- Leads a radio receiver's two wire aerials out of a drone's canopy and spreads them at a right angle, so that one always suits the transmitter.
- Datum: centre of a 10 mm hole in the canopy's flat top, a sheet 1 mm thick.
- The flat is 31 mm wide, and ends 7 mm behind the hole and 23 mm in front of it.
- The aerials are 1.3 mm wires. They come up side by side from below and leave to left and right, each 45 degrees from upright.
- The radio works at 2.4 GHz. Each wire runs on for about 140 mm beyond this piece, and the receiver lies right under the hole.
- It must not disturb the radio signal.
- Wind, sun and dew; no load beyond the wires' own.
- 25 a year.

Metal would upset the aerials, so this is nylon. Two crossing angled bores suit powder printing, which needs no cores.

A block of 24 x 12 x 15 mm stands on the canopy. Its 12 mm depth leaves 1 mm to the rear edge of the flat. Below it a 9.7 mm spigot, 3 mm long, drops into the hole and centres the piece for gluing.

Two tubes rise from the block at 45 degrees to each side. They are 32 mm long, so the wires are straight and at a right angle before they are free, and taper from 9 to 7 mm. Their 2.5 mm bores let a 1.3 mm wire be pushed through and powder be cleared.

Both bores open into one 7 mm throat through the spigot. It runs up past the point where they meet, so the wires find their way from below.

A 2.4 GHz aerial works with its last quarter wave, 300 / 2.4 / 4 = 31 mm. After 140 mm of free wire those ends lie nearly level, and the right angle is lost where it counts. So about 110 mm of each wire is drawn back under the canopy, until only the last 31 mm stand out of the tube. It lies on the receiver in a loop 110 / 3.14 = 35 mm across, which gives the slack for lifting the canopy. A dab of neutral-cure silicone in each tube's mouth holds the wire, and keeps dew from running down the bore onto the receiver.

CAD program (CadQuery, mm):

```python
"""Aerial holder. Spreads the receiver's two aerials at a right angle."""

import cadquery as cq

PRINT_PLAY = 0.3
AERIAL_HOLE = 10
AERIAL_SPIGOT = 3
AERIAL_THROAT = 7
VEE_BASE, VEE_ANGLE, VEE_START, VEE_LENGTH, VEE_D, VEE_BORE = (24, 12, 15), 45, 9, 32, 7, 2.5
SIDES = (-1, 1)

arm = (
    cq.Workplane("XZ")
    .polyline([(0, 0), (VEE_D / 2 + 1, 0), (VEE_D / 2, VEE_LENGTH), (0, VEE_LENGTH)])
    .close()
    .revolve(360, (0, 0, 0), (0, 1, 0))
)
bore = cq.Workplane("XY").circle(VEE_BORE / 2).extrude(VEE_LENGTH)


def place(body, side):
    return body.rotate((0, 0, 0), (0, 1, 0), side * VEE_ANGLE).translate((0, 0, VEE_START))


holder = (
    cq.Workplane("XY")
    .box(*VEE_BASE, centered=(True, True, False))
    .edges("|Z")
    .fillet(3)
)
for s in SIDES:
    holder = holder.union(place(arm, s))
for s in SIDES:
    holder = holder.cut(place(bore, s))  # silicone closes its mouth round the wire

spigot = cq.Workplane("XY").circle((AERIAL_HOLE - PRINT_PLAY) / 2).extrude(-AERIAL_SPIGOT)
throat = (
    cq.Workplane("XY", origin=(0, 0, VEE_START + 3.5))
    .circle(AERIAL_THROAT / 2)
    .extrude(-2 * VEE_BASE[2])
)
holder = holder.union(spigot).cut(throat)

result = holder
```
